A cleanroom ceiling unit blows air down through a delicate paper filter, and this flat screen keeps hands and tools off it from below. It lies in a groove round the inside of the filter frame. The groove is 1.5 mm high and measures 1,193 x 583 mm between its bottoms; its lower lip leaves an opening of 1,156 x 546 mm. The mean air speed over that opening is 0.45 m/s, and the screen should cost only a few pascals and keep the flow even. It may sag by up to 10 mm under its own weight. It is on the clean side, gets wiped with alcohol and must not shed particles. We need 3,000 a year.

The sheet is 1 mm 5052 aluminium, 1,192 x 582 mm, which leaves 0.5 mm of play to the groove's bottom on every side. It is punched on the turret with a cluster tool, since 840 openings cut one by one would take long, and then anodised so that wiping takes nothing off.

The slots are 6 x 62 mm on a pitch of 11 x 68 mm, in 105 columns and 8 rows. They open half the area, so the air passes at about 0.9 m/s, which costs little pressure. The plain border of 21 to 22 mm stiffens the edge and lies mostly on the lip.

The 5 mm webs run along the short span. With edges free to turn, they sag about 6 mm over 546 mm. Run the long way, they would let the sheet sag several times as much.

The model, in build123d:

```python
"""Face guard."""

from build123d import *

SHEET = 1.5
FOOT_L, FOOT_W, TOE = 1210, 600, 2.5  # the filter frame's foot lies on 1 1/2 or 2 in tees and carries the walls
LENGTH, WIDTH = FOOT_L - 2 * TOE, FOOT_W - 2 * TOE
FRAME_GAP = 3
FRAME_L, FRAME_W = (size - 2 * (SHEET + FRAME_GAP) for size in (LENGTH, WIDTH))
GUARD_L, GUARD_W, GUARD_T = FRAME_L - 4, FRAME_W - 4, 1
SLOT, SLOT_PITCH, SLOT_COUNT = (6, 62), (11, 68), (105, 8)  # the webs run along the short span

slot = Rectangle(*SLOT).wire()
face = Face(Rectangle(GUARD_L, GUARD_W).wire(), [at * slot for at in GridLocations(*SLOT_PITCH, *SLOT_COUNT)])
with BuildPart() as guard:
    extrude(face, GUARD_T, dir=(0, 0, 1), clean=False)

result = guard.part
```
